A walking toy needs a short bar that joins two swinging pins 12.2 mm apart and lets both turn freely. Each pin has a 4.55 mm shank, a 6 mm collar that the bar rests against, and two barbs, 5.2 mm across, which spring out behind an eye 4.5 mm thick. Children snap the bar on and pull it off many times. It swings through about 30° once a turn at 58 rpm, dry, and carries up to 5 N along its length when the toy is pushed about by hand. The layers to either side are 2 mm away. Each toy uses four, so 400,000 a year.

At 400,000 a year this has to drop from the mould finished, and ABS gives eyes tough enough for repeated snapping. The pins settle most of it: 4.8 mm holes for 0.25 mm of play, 12.2 mm apart, in a bar 4.5 mm thick. A 0.3 mm lead-in at both ends of each hole guides the barbs in. It also gives their backs a slope to slide out on, and it lets the bar go on either way round.

The bar is 7.9 mm wide with round ends, which leaves 1.55 mm around each hole. The weakest section, across an eye, is about 13 mm², so 5 N means only 0.4 MPa. Strength isn't the issue; even cooling is. A pocket 3.4 mm deep is therefore cored from the inner face between the eyes, and leaves 1.1 mm walls and floor. The outer edges are rounded by 0.3 mm for small fingers.

The model, in OpenSCAD:

```openscad
// Short link.

$fn = 96;

DRAFT = 1;
WALL = 1.1;
LEAD_IN = 0.3;
SOCKET_D = 4.8;
BAR_W = 7.9;
BAR_T = 4.5;
SHORT_LINK = 12.2;
RELIEF = 0.3;

eps = 0.01;

// A straight hole along Z with a lead-in at each open end.
module bore(at, d, low, high, lead_low = LEAD_IN, lead_high = LEAD_IN) {
    r = d / 2;
    translate(at)
        rotate_extrude()
            polygon([
                [0, low - eps],
                [r + lead_low + eps, low - eps],
                [r, low + lead_low],
                [r, high - lead_high],
                [r + lead_high + eps, high + eps],
                [0, high + eps]
            ]);
}

// A drafted round boss with its top edge filleted.
module bar_end(width = BAR_W) {
    steps = 16;
    z = BAR_T - RELIEF;
    x = width / 2 - z * tan(DRAFT) - RELIEF / cos(DRAFT);
    rotate_extrude()
        polygon(concat(
            [[0, 0], [width / 2, 0]],
            [for (i = [0 : steps])
                let (a = DRAFT + (90 - DRAFT) * i / steps)
                [x + RELIEF * cos(a), z + RELIEF * sin(a)]],
            [[0, BAR_T]]
        ));
}

module bar(start, end) {
    hull()
        for (at = [start, end])
            translate(at) bar_end();
}

// A drafted pocket, open at the bottom and narrowing upwards.
module pocket(size, r, depth) {
    hull()
        for (x = [-1, 1], y = [-1, 1])
            translate([x * (size[0] / 2 - r), y * (size[1] / 2 - r), -eps])
                cylinder(
                    h = depth + eps,
                    r1 = r + eps * tan(DRAFT),
                    r2 = r - depth * tan(DRAFT)
                );
}

length = SHORT_LINK;

difference() {
    bar([0, 0], [length, 0]);
    translate([length / 2, 0])
        pocket([length - SOCKET_D - 2 * WALL, BAR_W - 2 * WALL], 0.6, BAR_T - WALL);
    for (x = [0, length])
        bore([x, 0], SOCKET_D, 0, BAR_T);
}
```
